- Needed: the top of a 90 mm motor ball, 5 a year. It closes the ball and passes the shaft's clamping force to the steel bowl below. Datum: ball centre, z up.
- Bowl: flat seam at z = 9.2, with a lip 77.94 mm in diameter that rises to z = 12.2. Iron teeth end at z = 9 and mustn't be touched.
- Shaft: a 24 mm collar presses down at z = 43.4 with about 1,900 N. Under it are a pilot, 21.95 mm in diameter and 6 mm long, and a 12.95 mm shank.
- Inside, a 50 mm flange reaches up to z = 11.
- Outside, fixed magnet poles pass at R46 while the ball turns.
- Weight here works against the ball's self-righting, so it should be small.
- The coils' fields change constantly. The cap mustn't complete an electrical loop round the teeth with the bowl.

Lightness calls for aluminium, here 7075-T6. The cap is turned, hollow first, then the dome.

Its outside is the ball's own 45 mm radius, 1 mm inside the poles. The cavity has a radius of 38 mm, so the wall is 7 mm, and the ceiling at z = 31 leaves almost 6 mm under the pilot's recess.

The collar bears on a ring only 0.7 mm wide, between the recess's chamfer and the 24 mm edge. That is 51 mm², so 1,900 N gives 37 MPa. The recess is 22 mm wide and 0.5 mm deeper than the pilot, so the force goes through the collar alone.

Below, a 78 mm socket, 3.5 mm deep, fits over the 3 mm lip. The cap therefore seats on the seam, 0.2 mm above the teeth.

Anodising all over insulates it from bowl and shaft, so no loop closes round a tooth.

The model, in CadQuery:

```python
"""Rotor cap. The upper part of the ball; the shaft's collar draws it down on the bowl's seam, clear of the teeth. Anodised all over, it closes no shorted turn round them."""

from math import sqrt
import cadquery as cq

LEAD_IN = 0.5
BALL_R = 45
CORE_H = 18
CAP_CAVITY_R, CEILING_Z = 38, 31
LIP_D = 78
LIP_H = 3
SLOT_PLAY = 0.4
CAP_HOLE_D, CROWN_CHAMFER = 14, 0.3
COLLAR_D = 24
PILOT_D = 22
PILOT_L = 6


def leg(hypotenuse, other):
    return sqrt(hypotenuse**2 - other**2)


SEAM_Z = (CORE_H + SLOT_PLAY) / 2
CROWN_Z = leg(BALL_R, COLLAR_D / 2)
CAP_RECESS_Z, CAP_SEAT_Z = SEAM_Z + LIP_H + LEAD_IN, CROWN_Z - PILOT_L - LEAD_IN

recess, seat, hole = CAP_RECESS_Z, CAP_SEAT_Z, CAP_HOLE_D / 2
seam, crown = (leg(BALL_R, SEAM_Z), SEAM_Z), (COLLAR_D / 2, CROWN_Z)
eaves, ceiling = (leg(CAP_CAVITY_R, recess), recess), (leg(CAP_CAVITY_R, CEILING_Z), CEILING_Z)
ball_mid = (BALL_R * sqrt(0.5), BALL_R * sqrt(0.5))
cavity_mid = (CAP_CAVITY_R * sqrt(0.5), CAP_CAVITY_R * sqrt(0.5))

cap = (
    cq.Workplane("XZ")
    .moveTo(*crown)
    .threePointArc(ball_mid, seam)
    .lineTo(LIP_D / 2 + LEAD_IN, SEAM_Z)
    .lineTo(LIP_D / 2, SEAM_Z + LEAD_IN)
    .lineTo(LIP_D / 2, recess)
    .lineTo(*eaves)
    .threePointArc(cavity_mid, ceiling)
    .lineTo(hole, CEILING_Z)
    .lineTo(hole, seat)
    .lineTo(PILOT_D / 2, seat)
    .lineTo(PILOT_D / 2, CROWN_Z - CROWN_CHAMFER)
    .lineTo(PILOT_D / 2 + CROWN_CHAMFER, CROWN_Z)
    .close()
    .revolve(360, (0, 0, 0), (0, 1, 0))
)

result = cap
```
